The front of a care robot's tower needs a glossy dark face round its status light. The wall behind is formed plastic, curved to a 305 mm radius about an axis that runs up the tower. Heights are up the wall, from the lowest point the face may reach. The wall stays smooth to about 84 mm either side of the centre line at height 56 and 80 mm at 287, where its rounded edges begin; its top is at 293. A light ring 84 mm in diameter stands through the face at height 85, with a 92 mm flange bonded behind, in a 95 mm hole of the wall. The face carries only the light, and is wiped with disinfectant. 100 are needed a year.

Black acrylic has the gloss right through, so nothing needs painting. The sheet is 2 mm thick, laser-cut and then draped hot over a form. It must be cast sheet, heated flat to forming temperature and cooled once before it is cut. New cast sheet shrinks by up to 2% on its first heating, which would close the ring's hole by 1.7 mm, and the ring would no longer pass.

Bending it cold and trusting the glue would be simpler. But across its 166 mm width the sheet has to rise 11.5 mm, and it would keep about 10 MPa of stress for life. Acrylic under stress crazes when disinfectant reaches it. Draped hot, it lies on the wall unforced.

The sides taper from 83 mm to 78.5 mm off the centre line, so they stay just inside the wall's rounded edges. The top stops at 287 mm. The lower edge is an arch that rises 56 mm toward the sides, with 25 mm corners.

The hole for the ring is 84.4 mm, a gap of 0.2 mm all round. About 4 mm of glass then overlaps the ring's flange, which is the bonding surface.

The model, in build123d:

```python
"""Tower glass, placed as on the robot: x runs rearward from the front axle, z up from the floor.

The brief's height 0 is the origin of FACE, and its heights run along FACE's y.
"""

import math
from build123d import *

TOWER_X = -43
TOWER_Z = 420
TOWER_LEAN = 9.8
TOWER_CROWN = 307
GLASS_T = 2
RING_V = 85
RING_D = (84, 68)


def tan(a):
    return math.tan(math.radians(a))


FACE = Plane((TOWER_X, 0, TOWER_Z), x_dir=(0, -1, 0), z_dir=(-1, 0, tan(TOWER_LEAN)))


def crown(inset):
    """The cylinder that the tower's front lies on."""
    return Solid.make_cylinder(TOWER_CROWN - inset, 600, Plane(FACE.from_local_coords((0, -150, -TOWER_CROWN)), x_dir=-FACE.z_dir, z_dir=FACE.y_dir))


def glass_outline(play=0):
    with BuildSketch() as glass:
        with BuildLine():
            ThreePointArc((-83 - play, 56), (0, -play), (83 + play, 56))
            Polyline((83 + play, 56), (78.5 + play, 287 + play), (-78.5 - play, 287 + play), (-83 - play, 56))
        make_face()
        fillet(glass.vertices().group_by(Axis.Y)[0], 25)
        fillet(glass.vertices().group_by(Axis.Y)[-1], 3)
    return glass.sketch


def on_crown(shape):
    """A sheet of the glass's thickness, rolled to the crown and flush with it."""
    with BuildPart(mode=Mode.PRIVATE) as prism:
        extrude(FACE.offset(-30) * shape, 40)
    with BuildPart() as glass:
        thicken((prism.part & crown(GLASS_T)).faces().sort_by(Axis(FACE.origin, FACE.z_dir))[-1], GLASS_T)
    return glass.part


with BuildSketch() as glass:
    add(glass_outline())
    with Locations((0, RING_V)):
        Circle(RING_D[0] / 2 + 0.2, mode=Mode.SUBTRACT)

result = on_crown(glass.sketch)
```
